Holds two spray nozzles at the lower end of a drone's hanging stem.

- Datum: the stem's lower end, on its axis; x along the fork, z up.
- Stem: hollow nylon, 17.4 mm across at the end, widening 0.55° a side. A thicker head starts at z = 57 or higher. It has a 3.4 mm cross hole along y at z = 19.7.
- Nozzles: M12 × 1.5 stubs, 11 mm long, point up at x = ±114.5, y = 16.5, with their shoulders at z = −26. About 31 g each.
- Hose tee: its foot, with an M3 insert, seats at y = 12.4, z = 19.7. Its body, 14 mm across, lies along x at y = 22.4.
- 6 mm hoses run from the tee along the fork and down into the stubs.
- The spray fans must keep their direction in the downwash.
- Pesticides, fertiliser, knocks from crops.
- 1,600 a year.

At 1,600 a year one moulding in glass-filled nylon replaces a bracket, a beam and two nozzle holders.

A socket 51 mm deep takes the stem, with the same 0.55° taper, and is bonded. One M3 screw through socket and stem also pulls the tee onto its pad, so it does two jobs.

The beam lies beside the stem, in line with the nozzles. Its top is at z = 12 in the middle, 0.7 mm under the tee's body, and falls toward the ends, which leaves the hoses a clear run along its back.

A solid beam would sink as it cooled. It is hollowed from below into triangular pockets, under a 2.6 mm roof. The zigzag ribs between them stiffen it against twisting, which would swing the spray fans.

At each end a 17 mm boss, 21 mm high, is tapped M12 after moulding and leaves over 2 mm round the thread.

The model, in build123d:

```python
"""Nozzle fork."""

import math
from collections import namedtuple
from build123d import *

def sin(angle):
    return math.sin(math.radians(angle))


def tan(angle):
    return math.tan(math.radians(angle))


UP, DOWN = (0, 0, 1), (0, 0, -1)
FORE = (0, -1, 0)
BOTH = (1, -1)
Bore = namedtuple("Bore", "at along d depth tap tap_depth ream sink", defaults=(0, 0, False, 0))
PITCH = {3: 0.5, 4: 0.7, 5: 0.8, 6: 1, 10: 1.5, 12: 1.5}
CLEAR = {3: 3.4, 4: 4.5, 5: 5.5, 6: 6.6}


def tapped(at, along, size, depth, through=False):
    """A tapped hole; a blind one is drilled three pitches deeper than its thread."""
    return Bore(tuple(at), tuple(along), size - PITCH[size], depth + 3 * PITCH[size] * (not through), size, depth)


def clearance(at, along, size, depth):
    return Bore(tuple(at), tuple(along), CLEAR[size], depth)


def mirrored(half):
    """A whole outline from its right half."""
    return [*half, *((-p[0], *p[1:]) for p in reversed(half) if p[0])]


def rounded(points):
    """The face inside corners (x, y) or (x, y, radius)."""
    if sum(a[0] * b[1] - a[1] * b[0] for a, b in zip(points, [*points[1:], points[0]])) < 0:
        points = points[::-1]
    corners, turns, edges = [Vector(p[0], p[1]) for p in points], [], []
    for k, corner in enumerate(corners):
        radius = points[k][2] if len(points[k]) > 2 else 0
        back, on = (corners[k - 1] - corner).normalized(), (corners[(k + 1) % len(corners)] - corner).normalized()
        half = back.get_angle(on) / 2
        reach = radius / tan(half)
        turns.append((corner + back * reach, corner + (back + on).normalized() * (radius / sin(half) - radius), corner + on * reach) if radius else (corner,))
    for this, following in zip(turns, turns[1:] + turns[:1]):
        if len(this) > 1:
            edges.append(Edge.make_three_point_arc(*this))
        if (this[-1] - following[0]).length > 1e-5:
            edges.append(Edge.make_line(this[-1], following[0]))
    return Face(Wire(edges))


def sketch(points, plane=Plane.XY, inset=0):
    with BuildSketch(plane) as drawn:
        add(rounded(points))
        if inset:
            offset(amount=-inset, kind=Kind.INTERSECTION)
    return drawn.sketch


def turn(profile, mode=Mode.ADD):
    """Revolves a (radius, z) profile about Z."""
    revolve(sketch(profile, Plane.XZ), Axis.Z, mode=mode)


def rod(at, way, d, length, mode=Mode.ADD, end_d=None):
    """A round boss or hole from that place; with end_d it is tapered."""
    plane = Plane(Vector(at), z_dir=Vector(way))
    add(Solid.make_cone(d / 2, end_d / 2, length, plane) if end_d else Solid.make_cylinder(d / 2, length, plane), mode=mode)


def drill(bores):
    for b in bores:
        rod(b.at, b.along, b.d, b.depth, Mode.SUBTRACT)
        if b.tap:
            rod(b.at, b.along, b.tap, b.tap_depth, Mode.SUBTRACT)
        if b.sink:
            rod(b.at, b.along, b.sink, (b.sink - b.d) / 2, Mode.SUBTRACT, b.d)


DRAFT = 1
STEM_D = 17.4
STEM_DRAFT = 0.55
FORK_SOCKET_D, FORK_SOCKET_H = 22.6, 51  # the stem is bonded and bolted in it
FORK_Y, NOZZLE_X, NOZZLE_Z, NOZZLE_STUB = 16.5, 114.5, -26, 12
FORK_TEE, FORK_TEE_SEAT, FORK_PAD = (0, 22.4, 19.7), 12.4, (7, 25)  # the middle of the push-in tee, where its foot meets the socket, and the pad there
FORK_TOP = [(14, 12, 10), (104, -5, 10), (130, -5)]
FORK_WIDTH, FORK_BOSS_D, FORK_ROOF, FORK_POCKETS, FORK_POCKET_PITCH = 12, 17, 2.6, 9, 12
FORK_POCKET, FORK_POCKET_END = [(-10.3, -3.8, 1), (10.3, -3.8, 1), (0, 2.8, 2)], NOZZLE_X - FORK_BOSS_D / 2 - 0.2
FORK_RIM = [(25, -3.5), (25.5, -9), (35, -9), (35.5, -14.5), (59, -14.5), (60, -10.5), (104, -17), (140, -17)]
STEM_BORES = [clearance((0, 13, FORK_TEE[2]), FORE, 3, 26)]
FORK_BORES = [*STEM_BORES, *(tapped((s * NOZZLE_X, FORK_Y, NOZZLE_Z), UP, NOZZLE_STUB, FORK_TOP[-1][1] - NOZZLE_Z, through=True) for s in BOTH)]


def fork_room():
    """The pockets between the beam's walls and its zigzag ribs, which keep it from twisting."""
    low = FORK_RIM[-1][1] - 0.1
    with BuildPart() as room:
        for n in range(-FORK_POCKETS, FORK_POCKETS + 1):
            extrude(sketch([(n * FORK_POCKET_PITCH + x, FORK_Y + y * (-1) ** abs(n), r) for x, y, r in FORK_POCKET], Plane.XY.offset(low)), 30, taper=DRAFT)
        roof = [(x, z - FORK_ROOF, *r) for x, z, *r in FORK_TOP[:-1]]
        end = [(FORK_POCKET_END - 0.2, roof[-1][1]), (FORK_POCKET_END, low)]
        extrude(sketch(mirrored([roof[0], roof[1][:2], *end][::-1]), Plane.XZ), 40, both=True, mode=Mode.INTERSECT)
    return room.part


moulded = False

low, rim = FORK_RIM[-1][1], mirrored(FORK_RIM[::-1])
with BuildPart() as fork:
    with BuildSketch(Plane.XY.offset(low)):
        with Locations((0, FORK_Y)):
            Rectangle(2 * NOZZLE_X, FORK_WIDTH)
    extrude(amount=30, taper=DRAFT)
    for s in BOTH:
        rod((s * NOZZLE_X, FORK_Y, low), UP, FORK_BOSS_D, 30, end_d=FORK_BOSS_D - 60 * tan(DRAFT))
    extrude(sketch([*mirrored(FORK_TOP[::-1]), *rim[::-1]], Plane.XZ), 40, both=True, mode=Mode.INTERSECT)
    for s in BOTH:
        rod((s * NOZZLE_X, FORK_Y, low), DOWN, FORK_BOSS_D, low - NOZZLE_Z, end_d=FORK_BOSS_D - 0.4)
        rod((s * NOZZLE_X, FORK_Y, NOZZLE_Z), UP, NOZZLE_STUB - 1.6, 22, Mode.SUBTRACT, NOZZLE_STUB - 2)
    add(fork_room(), mode=Mode.SUBTRACT)
    floor, r, grow = FORK_RIM[0][1], FORK_SOCKET_D / 2, tan(STEM_DRAFT)
    turn([(0, floor), (r + (FORK_SOCKET_H - floor) * grow, floor), (r, FORK_SOCKET_H), (0, FORK_SOCKET_H)])
    with BuildSketch(Plane.XY.offset(floor)):
        RectangleRounded(FORK_PAD[0], 2 * (FORK_TEE_SEAT + (FORK_TEE[2] - 4.5 - floor) * grow), 1)
    extrude(amount=FORK_PAD[1] - floor, taper=STEM_DRAFT)
    extrude(sketch(mirrored([(r - 1, 0), (r + 8, FORK_Y - 4.5)]), Plane.XY.offset(floor)), -floor - 0.5, taper=DRAFT)
    for s in BOTH:
        extrude(sketch([(s * (r - 2.6), 3), (s * (r - 0.2), 3), (s * (r - 0.2), FORK_Y - 4.5), (s * (r - 2.6), FORK_Y - 4.5)], Plane.XY.offset(floor)),
            FORK_TOP[0][1] - 1 - floor, taper=DRAFT)
    rod((0, 0, 0), UP, STEM_D + 0.1, FORK_SOCKET_H, Mode.SUBTRACT, STEM_D + 0.1 + 2 * FORK_SOCKET_H * grow)
    drill([] if moulded else FORK_BORES)

result = fork.part
```
